Design the cover that seals a mower's electronics tub against hosing (IP56), under an outer shell. The tub is PP-GF30, its rim flat at z = 180. Datum: midway between the cutter axes, y to the rear.

The sealing line runs through (±88, -76), (±148, -36), (±148, 125), (±85, 144.5) and (±46.3, 300). Outside it are screw bosses at (±98, -83), (±159.5, -18), (±159.5, 52), (±132, 140), (±75, 218), (0, -83.5) and (0, 306), and 4 mm pegs at (±96, 148.5).

Below, leads reach z = 186.3 beside the motor, but stay under 182 ahead of y = -55 and behind y = 180. A 42 mm square motor at the origin reaches 213, and its plug and lead, to y = 37, reach 195. It carries a 16 mm connector at (-112, 100), a 12 mm vent at (0, 267), and a satellite receiver with feet at (±31, 222, 197) and its lead at (-52, 165), in a split sealing grommet for a 12 mm hole. The shell leaves 221 over the motor. We build 50,000 a year.

The lid has to press a seal evenly round a long, irregular line. I mould it in the tub's own PP-GF30, so both grow alike with heat and the holes stay in line.

The seal is a sponge cord, 4 wide and 3 high, in a groove 3.8 wide and 2.2 deep. The groove pinches it, so it stays in the lid during fitting, and the closed joint squeezes it by about a quarter. All twelve screws and both peg holes lie outside the cord and need no sealing.

The roof is 2.7 mm thick with its underside at 187.3, 1 mm over the highest leads. Only the motor and its plug need more, so two domes rise there, to 218.5 and 198, instead of a higher lid throughout. Three cross ribs, down to 183.3, stiffen the flat areas at the front and rear, where the leads lie lower. Two posts lift the receiver's feet to 197. All holes lie along the pull.

CAD program (build123d, mm):

```python
"""Inner lid."""

import math
from build123d import *

WALL = 3
PILOT = {2.9: 2.3, 3.5: 2.8, 4.2: 3.3}  # for thread-forming screws
CLEAR = {2.9: 3.2, 3: 3.4, 3.5: 3.9, 4: 4.5, 4.2: 4.6}
Z = Vector(0, 0, 1)


def tan(degrees):
    return math.tan(math.radians(degrees))


def polar(r, degrees):
    return r * math.cos(math.radians(degrees)), r * math.sin(math.radians(degrees))


def both(half):
    """Points right of x = 0, followed by their mirror images."""
    return [*half, *[(-p[0], *p[1:]) for p in reversed(half)]]


def rect(x0, x1, y0, y1, r=0):
    return [(x0, y0, r), (x1, y0, r), (x1, y1, r), (x0, y1, r)]


def outline(corners, z=0, inset=0):
    """A closed wire at height z through corners (x, y) or (x, y, radius), moved inward by inset."""
    if sum(a[0] * b[1] - b[0] * a[1] for a, b in zip(corners, [*corners[1:], corners[0]])) < 0:
        corners = corners[::-1]
    points, bends, edges = [Vector(c[0], c[1], z) for c in corners], [], []
    for k, p in enumerate(points):
        u, v = (p - points[k - 1]).normalized(), (points[(k + 1) % len(points)] - p).normalized()
        turn, middle = math.atan2(u.cross(v).Z, u.dot(v)), Z.cross(u + v).normalized()
        p += middle * (inset / math.cos(turn / 2))
        if len(corners[k]) > 2 and corners[k][2]:
            r = max(corners[k][2] - math.copysign(1, turn) * inset, 0.4)
            reach = r * abs(math.tan(turn / 2))
            bends.append((p - u * reach, p + middle * math.copysign(r / math.cos(turn / 2) - r, turn), p + v * reach))
        else:
            bends.append((p,))
    for bend, following in zip(bends, [*bends[1:], bends[0]]):
        if len(bend) > 1:
            edges.append(Edge.make_three_point_arc(*bend))
        edges.append(Edge.make_line(bend[-1], following[0]))
    return Wire(edges)


def tiers(corners, *levels):
    """A solid through one outline at several levels (z, inset)."""
    return Solid.make_loft([outline(corners, z, inset) for z, inset in levels], ruled=True)


def prism(corners, z0, z1, draft=0, inset=0):
    """The outline at z0, narrowing toward z1 by the draft in degrees."""
    if not draft:
        return Solid.extrude(Face(outline(corners, z0, inset)), Z * (z1 - z0))
    return tiers(corners, (z0, inset), (z1, inset + abs(z1 - z0) * tan(draft)))


def block(x0, x1, y0, y1, z0, z1, draft=0, r=0):
    return prism(rect(x0, x1, y0, y1, r), z0, z1, draft)


def rod(d, at, way, length, draft=0):
    plane = Plane(at, z_dir=way)
    return Solid.make_cone(d / 2, d / 2 - length * tan(draft), length, plane) if draft else Solid.make_cylinder(d / 2, length, plane)


def post(x, y, d, z0, z1, draft=0):
    """Upright and round: d across at z0, narrowing toward z1."""
    return rod(d, (x, y, z0), Z if z1 > z0 else -Z, abs(z1 - z0), draft)


def pilot(screw, at, way, depth):
    """A cored hole for a thread-forming screw."""
    return rod(PILOT[screw] + (depth + 1) * tan(0.55), Vector(at) - way * 0.5, way, depth + 0.5, 0.55)


def pair(solid):
    return [solid, solid.mirror(Plane.YZ)]


def cut(solids):
    add(solids, mode=Mode.SUBTRACT)


TUB_TOP = 180
TUB_END = 300
SEAL = both([(88, -76, 15), (148, -36, 15), (148, 125, 8), (85, 144.5, 10), (46.3, TUB_END + 0.2, 14)])
LID_TOWERS, LID_EARS = both([(98, -83), (159.5, -18), (159.5, 52)]), both([(132, 140), (75, 218)])
LID_ENDS, LID_PEGS = [(0, -83.5), (0, TUB_END + 6)], both([(96, 148.5)])
SENSOR_HOLE = 12
LID_TOP, LID_WALL = 190, 2.7
LID_PLUG, ANTENNA_AT, ANTENNA_LEAD, VENT_AT = (-112, 100), (0, 222), (-52, 165), (0, 267)
ANTENNA_EAR, ANTENNA_SEAT = 31, 7
SEAL_W = 4
SEAL_GROOVE = 2.2
SEAL_GRIP = 0.1

under = LID_TOP - LID_WALL
with BuildPart() as lid:
    add([
        tiers(SEAL, (TUB_TOP, -3.4), (TUB_TOP + 4.2, -3.2), (LID_TOP, 2)),
        block(-28, 28, -28, 30, LID_TOP - 1, 218.5, 2, 6),
        block(-34, 34, 18, 46, LID_TOP - 1, 198, 2, 6),
        *[
            post(x, y, 10, TUB_TOP, TUB_TOP + WALL, 2)
            + post(*polar(math.hypot(x, y) - 5.5, math.degrees(math.atan2(y, x))), 9, TUB_TOP, TUB_TOP + WALL, 2)
            for x, y in LID_TOWERS + LID_EARS + LID_PEGS
        ],
        *[block(-4.5, 4.5, y - 4.5, y + 4.5, TUB_TOP, TUB_TOP + WALL, 2, 2) for _, y in LID_ENDS],
    ])
    cut([
        prism(SEAL, TUB_TOP - 1, under, 8, 3.2),
        block(-25.5, 25.5, -25.5, 27.5, under - 1, 216, 2, 3.5),
        block(-31.5, 31.5, 20.5, 43.5, under - 1, 195.5, 2, 3.5),
        prism(SEAL, TUB_TOP - 1, TUB_TOP + SEAL_GROOVE, 0, SEAL_GRIP - SEAL_W / 2)  # groove of the seal
        - prism(SEAL, TUB_TOP - 2, TUB_TOP + 4, 0, SEAL_W / 2 - SEAL_GRIP),
    ])
    add([*[block(-x, x, y - 1, y + 1, under + 1, under - 4, 1) for x, y in ((62, 190), (48, 250), (100, -58))],
         *pair(post(ANTENNA_EAR, ANTENNA_AT[1], 6.2, LID_TOP + ANTENNA_SEAT, LID_TOP - 1, -1))])
    cut([
        post(*LID_PLUG, 16.2, 180, 195),
        post(*VENT_AT, 12.2, 180, 195),
        post(*ANTENNA_LEAD, SENSOR_HOLE, 180, 195),
        *[post(x, y, 4.3, 175, 190) for x, y in LID_PEGS],
        *[s for x, y in LID_ENDS for s in (post(x, y, CLEAR[2.9], 175, 190), post(x, y, 6, TUB_TOP + WALL, 195, -2))],
        *pair(pilot(2.9, (ANTENNA_EAR, ANTENNA_AT[1], LID_TOP + ANTENNA_SEAT), -Z, 7.8)),
        *[s for x, y in LID_TOWERS + LID_EARS for s in (post(x, y, CLEAR[3.5], 175, 190), post(x, y, 7.2, TUB_TOP + WALL, 195, -2))],
    ])

result = lid.part
```
